The tailplane of a small helicopter hangs on one cross-beam, which rests on two seats 25 mm wide, 100 mm either side of the centreline, and carries a fin at each end whose inner face is 412 mm out. Inside the tailplane's tip there is 43 mm of height for it. The worst load comes on the ground, when someone leans on a fin with 200 N, and 20 beams are needed a year.

From the seat's outer edge to the middle of the fin is about 304 mm, so 200 N makes 61 N m. The hand may push up, down or forward, and a round tube is equally strong each way.

A standard 25 x 1.5 mm tube has a section modulus of 614 mm³ and sees 99 MPa. For 6061-T6, which yields at about 240 MPa, that is a comfortable margin, and the tube weighs only about 0.25 kg. It leaves 9 mm of height above and below in the tip.

It is sawn to 823 mm, half a millimetre short of each fin, so the fins seat on the tailplane's tips and not on the tube. It has no holes: it can be clamped at the seats and glued at the tips, which keeps the full section where the bending is greatest.

The model, in build123d:

```python
"""Spar. It lies along z, with z = 0 at one end; the centreline crosses it at half its length."""

from build123d import *

STABILISER_Y = 412
SPAR_D = 25
SPAR_WALL = 1.5
PITCH = {3: 0.5, 4: 0.7, 5: 0.8, 6: 1, 8: 1.25, 10: 1.5, 12: 1, 16: 1.5}  # M12 and M16 are fine threads
SPAR_L = 2 * STABILISER_Y - 1
Z = Vector(0, 0, 1)
SHARP = "sharp"


def outline(corners):
    """A polygon; a third number at a corner rounds it to that radius."""
    with BuildSketch() as sketch:
        Polygon(*[corner[:2] for corner in corners], align=None)
        for corner in corners:
            if len(corner) > 2:
                fillet(sketch.vertices().sort_by_distance((*corner[:2], 0))[0], corner[2])
    face = sketch.face()
    return face if face.normal_at().Z > 0 else -face


def turning(corners, edge=0.5):
    """Half the section of a turned piece, (radius, z), with its square outside corners chamfered; SHARP after a corner leaves it."""
    points = [Vector(*corner[:2]) for corner in corners]
    sense = sum(a.cross(b).Z for a, b in zip(points, points[1:] + points[:1]))
    broken = []
    for a, b, c, corner in zip(points[-1:] + points, points, points[1:] + points[:1], corners):
        size = 0 if SHARP in corner else min(edge, (a - b).length / 2.5, (c - b).length / 2.5)
        if size and b.X and (b - a).cross(c - b).Z * sense > 0 and abs((b - a).dot(c - b)) < 1e-6:
            broken += [b + (a - b).normalized() * size, b + (c - b).normalized() * size]
        else:
            broken.append(b)
    return Plane.XZ * outline([(p.X, p.Y) for p in broken])


def drilled(holes):
    """What the holes take out. Threads stand at their major diameter; the tap drill goes three pitches further."""
    tools = []
    for hole in holes:
        r, end = hole.d / 2, hole.depth
        side = [(hole.sink / 2, -0.5), (hole.sink / 2, 0), (r, hole.sink / 2 - r)] if hole.sink else [(r, -0.5)]
        side.append((r, end))
        if hole.kind == "tap":
            r, end = r - PITCH[hole.d] / 2, end + 3 * PITCH[hole.d]
            side += [(r, hole.depth), (r, end)]
        point = 0.6 * r * (hole.kind in ("tap", "blind"))
        tools.append(Plane(hole.at, z_dir=hole.along) * Solid.revolve(turning([(0, -0.5), *side, (0, end + point)], 0), 360, Axis.Z))
    return tools


def ring_face(bore, outside):
    with BuildSketch() as ring:
        Circle(outside / 2)
        Circle(bore / 2, mode=Mode.SUBTRACT)
    return ring.face()


face = ring_face(SPAR_D - 2 * SPAR_WALL, SPAR_D)
thickness = SPAR_L
holes = ()

with BuildPart() as piece:
    extrude(face, thickness, dir=Z)
    if holes:
        add(drilled(holes), mode=Mode.SUBTRACT)

result = piece.part
```
